- This part forms the ring-shaped air outlet of a small wafer gripper and carries the soft pad that the wafer rests on.
- All heights are from its seat in the aluminium body; the body's rim is 2.3 mm in front of that seat.
- Behind the seat: a 3.5 mm H7 bore, 1.2 mm deep, then an M3 thread that opens into an air passage 4.6 mm from the seat at the nearest.
- Round the seat: an air groove from 5 to 8 mm diameter at 5 bar. Outside it the floor is flat and level with the seat to 9 mm diameter.
- Outlet area at the groove's outer edge: 2.8 mm², the same on every piece without adjustment.
- Pad: silicone, 1.5 mm thick, 8.3 mm over its beads and 7.8 mm at its waist. It snaps in from the front and must stand 0.5 mm over the rim.
- The part must come out with a common hand tool once the pad is removed.
- 3,200 a year.

An area of 2.8 mm² round an 8 mm edge means a 0.11 mm slit. A 5 mm shoulder of that height bears on the seat and sets it. The disc ends at 9 mm with a sharp lower edge, and its face lies 0.1 mm behind the rim.

To leave the pad 0.5 mm proud, the pocket is 0.9 mm deep. It widens from 7.6 mm at the mouth to 8.2 mm at the floor, so the pad's bead is caught. That leaves a wall of only 0.4 mm at the floor, one reason for steel.

The whole part is turned from 303 stainless bar, M3 stem included, so no hole leads air to the wafer. Five threads engage. At 0.3 N m they clamp with about 500 N, against at most 32 N of air.

A 0.6 mm slot, sawn 1 mm into the pocket's floor, takes a screwdriver. The saw's curve keeps the slot shallow toward the thin edge.

The part in CadQuery (millimetres):

```python
"""Small deflector. z = 0 is the body's rim, with z toward the back, so the seat is at z = 2.3."""

import cadquery as cq


class Thread:
    d = 3


M3 = Thread()  # ISO 261


class Nozzle:
    """The deflector and its seat in the body. Disc, shoulder, pilot and threaded stem are one piece, so no hole leads from the supply to the face."""

    d = 9  # deflector
    floor = 2.3  # depth of the recess
    sunk = 0.1  # the deflector's face behind the rim
    slit = 0.11  # height of the shoulder that bears on the floor
    pilot_d = 3.5  # bore that centres the deflector, H7 after anodising
    pilot_depth = 1.2
    groove_d = 6.5  # middle of the ring groove under the deflector
    groove_w = 1.5
    stem = M3
    stem_end = 7.3

    @property
    def shoulder_d(self):
        return self.groove_d - self.groove_w

    @property
    def pilot_end(self):
        return self.floor + self.pilot_depth - PILOT_END_GAP

    @property
    def neck_d(self):
        return self.stem.d - NECK_UNDER


NOZZLE_SMALL = Nozzle()
PILOT_PLAY = 0.03  # off the deflector's pilot, which is h7 from there: 0.03 to 0.06 of play
PILOT_END_GAP = 0.2  # keeps the pilot off the bottom, so that the shoulder sets the slit
PILOT_EDGE = 0.2  # chamfer on the pilot's end
NECK_UNDER, NECK_W = 0.7, 1.1  # thread relief on the stem
POCKET_D, POCKET_DEPTH = 7.6, 0.9  # in the small deflector's face, for the centre spacer
DOVETAIL = 0.3  # the pocket widens so much a side toward its floor, and keeps the spacer in
DRIVE_SLOT_W, DRIVE_SLOT_DEPTH, DRIVE_SLOT_SAW = 0.6, 1, 8  # sawn into the pocket's floor, for an ISO 2380 blade 0.5 x 3; tightened to 0.3 N m


def deflector_blank(nozzle):
    """Disc, shoulder, pilot and stem. The underside's edge stays sharp: it is the nozzle's lip."""
    thread_from = nozzle.pilot_end + NECK_W
    return (
        cq.Workplane("XY", origin=(0, 0, nozzle.sunk))
        .circle(nozzle.d / 2)
        .extrude(nozzle.floor - nozzle.slit - nozzle.sunk)
        # Shoulder, pilot, relief and thread
        .faces(">Z").workplane()
        .circle(nozzle.shoulder_d / 2)
        .extrude(nozzle.slit)
        .faces(">Z").workplane()
        .circle((nozzle.pilot_d - PILOT_PLAY) / 2)
        .extrude(nozzle.pilot_end - nozzle.floor)
        .faces(">Z").edges().chamfer(PILOT_EDGE)
        .faces(">Z").workplane()
        .circle(nozzle.neck_d / 2)
        .extrude(NECK_W)
        .faces(">Z").workplane()
        .circle(nozzle.stem.d / 2)
        .extrude(nozzle.stem_end - thread_from)
        .faces(">Z").edges().chamfer(NECK_UNDER / 2)
    )


nozzle = NOZZLE_SMALL
pocket = cq.Solid.makeCone(POCKET_D / 2, POCKET_D / 2 + DOVETAIL, POCKET_DEPTH, pnt=cq.Vector(0, 0, nozzle.sunk))
drive_slot = (
    cq.Workplane("XZ")
    .center(0, nozzle.sunk + POCKET_DEPTH + DRIVE_SLOT_DEPTH - DRIVE_SLOT_SAW / 2)
    .circle(DRIVE_SLOT_SAW / 2)
    .extrude(DRIVE_SLOT_W / 2, both=True)
)
deflector = deflector_blank(nozzle).cut(cq.Workplane(obj=pocket)).cut(drive_slot)

result = deflector
```
